Along a robot arm, a cable harness is held down at five places. Design the piece that holds it at each.

- The harness, 19 mm in diameter, lies in a slit rubber bush, 18 mm inside and 24 mm outside diameter and 30 mm long, which rests on a flat seat. The harness spreads the bush to 25 mm outside.
- The seat is at least 26 mm wide along the harness and 70 mm across it; at one of the five places, a corner of it is missing.
- It has two M6 threads, 46 mm apart, one on each side of the harness. The screws have button heads, 10.5 mm across.
- The harness may be pulled with 100 N in any direction, including straight off the seat.
- The bush must be held firmly, but no edge may reach the cables.
- Weld spatter and dust.
- The yearly need is 1,500.

At 1,500 a year a bent strip is the cheapest answer: 1.5 mm DC01, laser cut 20 mm wide, then bent and painted. At 20 mm it is narrower than the 30 mm bush, so rubber shows on both sides and the edges stay off the cables.

The arch is 24 mm wide and 24 mm high inside, with upright legs below a half round. Screwed flat, it presses the bush onto the seat without crushing it.

The feet make the strap 64 mm long, with 6.6 mm holes 46 mm apart. Each foot bends from its leg with a 1.5 mm inner radius, which ends 2.7 mm short of the screw head. The outer corners are rounded to 6 mm.

A pull of 100 N off the seat puts 50 N on each leg, 5 mm from the head's edge: 250 N mm / 7.5 mm³ = 33 MPa, well within mild sheet.

The model, in CadQuery:

```python
"""Harness strap."""

import math
import cadquery as cq

CLEARANCE = {3: 3.4, 4: 4.5, 5: 5.5, 6: 6.6, 8: 9, 10: 11, 12: 13.5, 16: 18.5}
HARNESS_D = 19
BASE_HARNESS_D = 23
BUNDLE_D = 29
SQUEEZE = 1  # off the diameter of what a rubber liner grips
LINER_T = 3
LINERS = {"Harness": HARNESS_D - SQUEEZE, "Base": BASE_HARNESS_D - SQUEEZE, "Bundle": BUNDLE_D - SQUEEZE}  # slit rubber bushes keep the edges of clamps and straps off wires and fibre
STRAP_W, STRAP_T, STRAP_FOOT, STRAP_CORNER = 20, 1.5, 20, 6
STRAP_R = {kind: d / 2 + LINER_T for kind, d in LINERS.items()}  # a strap presses its liner onto the seat


def polar(r, angle, u=0, v=0):
    return u + r * math.cos(math.radians(angle)), v + r * math.sin(math.radians(angle))


def ring(d, count, first=0, u=0, v=0):
    return [polar(d / 2, first + 360 * k / count, u, v) for k in range(count)]


def strap_pitch(kind):
    return 2 * STRAP_R[kind] + STRAP_FOOT + 2


kind = "Harness"

r, t, half = STRAP_R[kind], STRAP_T, STRAP_R[kind] + STRAP_FOOT
bow = (
    cq.Workplane("XZ")
    .moveTo(half, 0)
    .lineTo(r + 2 * t, 0)
    .tangentArcPoint((r, 2 * t), relative=False)
    .lineTo(r, r)
    .threePointArc((0, 2 * r), (-r, r))
    .lineTo(-r, 2 * t)
    .tangentArcPoint((-r - 2 * t, 0), relative=False)
    .lineTo(-half, 0)
    .lineTo(-half, t)
    .lineTo(-r - 2 * t, t)
    .tangentArcPoint((-r - t, 2 * t), relative=False)
    .lineTo(-r - t, r)
    .threePointArc((0, 2 * r + t), (r + t, r))
    .lineTo(r + t, 2 * t)
    .tangentArcPoint((r + 2 * t, t), relative=False)
    .lineTo(half, t)
    .close()
    .extrude(STRAP_W / 2, both=True)
    .edges("|Z and (>X or <X)")
    .fillet(STRAP_CORNER)
)
holes = (
    cq.Workplane("XY")
    .pushPoints(ring(strap_pitch(kind), 2))
    .circle(CLEARANCE[6] / 2)
    .extrude(t, both=True)
)

result = bow.cut(holes)
```
